- Links a shackle to the end cap of a line-tension tool.
- Datum: the centre of the shackle pin's hole.
- Shackle: 12.5 t alloy type, 29 mm pin.
- End cap: flat seat, 31 mm across, at 67.5 mm. Behind it an M26 x 1.5 thread, its mouth chamfered by 0.8 mm, runs through to 102.5 mm, where a moving piston may touch; nothing may stick out there. A 6 mm slotted pin crosses the thread at 95.5 mm and is drilled for with both parts together.
- Pull: 100 kN rated, 150 kN at proof, and no break at 300 kN. The cable can add up to 190 N m of twist.
- Exposed to rain and to knocks from other steel gear.
- Needed: 600 a year.

At 600 a year I avoid a forging die: a 66 mm ball, a cone and a 38 mm shank all turn from pre-hardened 42CrMo4 bar. Then the flats are milled 26 mm apart and the hole is bored to 32 mm, with 2.5 mm chamfers for the shackle pin. About 825 mm² remain beside the hole, so 121 MPa. The flats run out in a 5 mm radius.

The stud is the weakest place. Its relief is 23.9 mm across: 100,000 / 449 = 223 MPa, which puts the break near 400 kN at 900 MPa tensile. The relief is 6 mm long with R2 corners, because a sharp corner would concentrate the full pull. The thread is 28 mm long, more than its own diameter, and ends 1 mm short of the cap's inner face.

The shoulder seats on the cap, and the cross pin keeps the twist from unscrewing it. The eye is chrome plated, except for the thread.

The part in FreeCAD (millimetres):

```python
"""Anchor eye."""

import FreeCAD as App
import Part
from FreeCAD import Vector
from math import asin, atan2, cos, hypot, pi, sin, sqrt

STUD_THREAD = (26, 1.5)
EDGE = 0.5  # broken edges
STUD_L, STUD_FLANK, STUD_R = 28, 2, 2  # the thread, which engages for one diameter, and its relief's flank and corners
ANCHOR_RELIEF = 6
PIN_D = 6
BAND_D = 98
STUB_L = 15
CAP_PIN_AT = 13
BALL_D, EYE_T, EYE_HOLE, EYE_CHAMFER = 66, 26, 32, 2.5  # the hole takes the 29 mm pin of a 12.5 t alloy shackle
RUN_OUT_R, RIM_BREAK, RIM_FADE = 5, 0.7, 3
SHANK_D, SHANK_L, ANCHOR_CONE, ANCHOR_FLAT = 38, 25, 42.5, 42  # cone and flat reach so far from the hole's centre
ANCHOR_TIP = ANCHOR_CONE + SHANK_L + ANCHOR_RELIEF + STUD_L
ANCHOR_PIN = ANCHOR_CONE + SHANK_L + STUB_L + CAP_PIN_AT


def root(thread):
    """Diameter of the relief behind an outside thread, and of its chamfer."""
    return thread[0] - 1.4 * thread[1]


def stud(start, relief, *beyond):
    """An eye's thread from z = start upward, its rounded relief, and what lies beyond, as (diameter, height above the relief)."""
    r, core, top = STUD_THREAD[0] / 2, root(STUD_THREAD) / 2, STUD_L + relief
    points = [(0, 0), (core, 0), (r, r - core), (r, STUD_L), (core, STUD_L + STUD_FLANK), (core, top),
              *[(d / 2, top + z) for d, z in beyond], (0, top + beyond[-1][1]), (0, 0)]
    outline = Part.Face(Part.makePolygon([Vector(x, 0, start + z) for x, z in points]))
    solid = outline.revolve(Vector(0, 0, 0), Vector(0, 0, 1), 360)
    relief_corners = [
        e for e in solid.Edges
        if len(e.Vertexes) == 1
        and abs(e.Vertexes[0].X - core) < 0.01
        and e.Vertexes[0].Z > start + STUD_L
    ]
    return solid.makeFillet(STUD_R, relief_corners)


def pin_hole(z):
    """Along x. It is drilled through an eye and its mate together, once the two are screwed home."""
    return Part.makeCylinder(PIN_D / 2, BAND_D, Vector(-BAND_D / 2, 0, z), Vector(1, 0, 0))


def tangent(r, x, z):
    """Where a line from (x, z), below a circle of radius r about the origin, touches it on the +x side."""
    angle = atan2(z, x) + pi / 2 - asin(r / hypot(x, z))
    return r * cos(angle), r * sin(angle)


def rim_line(neck_d, cone, flat):
    """The broken edge round a flat: its radius, where it leaves that circle, and where it fades out."""
    x, z = tangent(BALL_D / 2, neck_d / 2, -cone)
    fade = RUN_OUT_R + RIM_FADE - flat
    cone_r = x + (neck_d / 2 - x) * (fade - z) / (-cone - z)
    end = (sqrt(cone_r**2 - (EYE_T / 2) ** 2), fade)
    r = sqrt(BALL_D**2 - EYE_T**2) / 2 - RIM_BREAK
    return r, tangent(r, *end), end


def eye_head(neck_d, cone, flat):
    """The eye's head: the hole lies along y, the cone points to -z."""
    x, z = tangent(BALL_D / 2, neck_d / 2, -cone)
    r, (x0, z0), (x1, z1) = rim_line(neck_d, cone, flat)
    crown, touch = Vector(0, 0, BALL_D / 2), Vector(x, 0, z)
    sides = Part.makePolygon([crown, Vector(0, 0, -cone), Vector(neck_d / 2, 0, -cone), touch])
    ball = Part.Arc(touch, Vector(BALL_D / 2 * cos(pi / 4), 0, BALL_D / 2 * sin(pi / 4)), crown).toShape()
    head = Part.Face(Part.Wire(sides.Edges + [ball])).revolve(Vector(0, 0, 0), Vector(0, 0, 1), 360)

    # the flats, which run out in a radius
    side = Part.makeBox(2 * BALL_D, BALL_D, 2 * BALL_D, Vector(-BALL_D, EYE_T / 2, -flat))
    side = side.makeFillet(RUN_OUT_R, [e for e in side.Edges if e.BoundBox.XLength > BALL_D])
    head = head.cut(side).cut(side.mirror(Vector(0, 0, 0), Vector(0, 1, 0)))

    hole = Part.makeCylinder(EYE_HOLE / 2, BALL_D, Vector(0, -BALL_D / 2, 0), Vector(0, 1, 0))
    chamfer = Part.makeCone(
        EYE_HOLE / 2 + EYE_CHAMFER, EYE_HOLE / 2, EYE_CHAMFER, Vector(0, -EYE_T / 2, 0), Vector(0, 1, 0)
    )
    head = head.cut(hole).cut(chamfer).cut(chamfer.mirror(Vector(0, 0, 0), Vector(0, 1, 0)))

    # the broken edges
    y = -EYE_T / 2
    start, end = Vector(x1, y, z1), Vector(-x1, y, z1)
    right, left = Vector(x0, y, z0), Vector(-x0, y, z0)
    rim = Part.Wire([
        Part.LineSegment(start, right).toShape(),
        Part.Arc(right, Vector(0, y, r), left).toShape(),
        Part.LineSegment(left, end).toShape(),
    ])
    inward = Vector(0, 1, 0)
    outward = Vector(z0 - z1, 0, x1 - x0)
    outward.normalize()
    corners = [(-0.2, -0.2), (3, 3), (-0.2, 3), (-0.2, -0.2)]
    profile = Part.makePolygon([start + inward * u + outward * v for u, v in corners])
    rim_break = rim.makePipeShell([profile], True, False)
    return head.cut(rim_break).cut(rim_break.mirror(Vector(0, 0, 0), Vector(0, 1, 0)))


eye = (
    eye_head(SHANK_D, ANCHOR_CONE, ANCHOR_FLAT)
    .fuse(stud(-ANCHOR_TIP, ANCHOR_RELIEF, (SHANK_D - 4 * EDGE, 0), (SHANK_D, 2 * EDGE), (SHANK_D, SHANK_L)))
    .cut(pin_hole(-ANCHOR_PIN))
    .removeSplitter()
)

result = eye
Part.show(result)
```
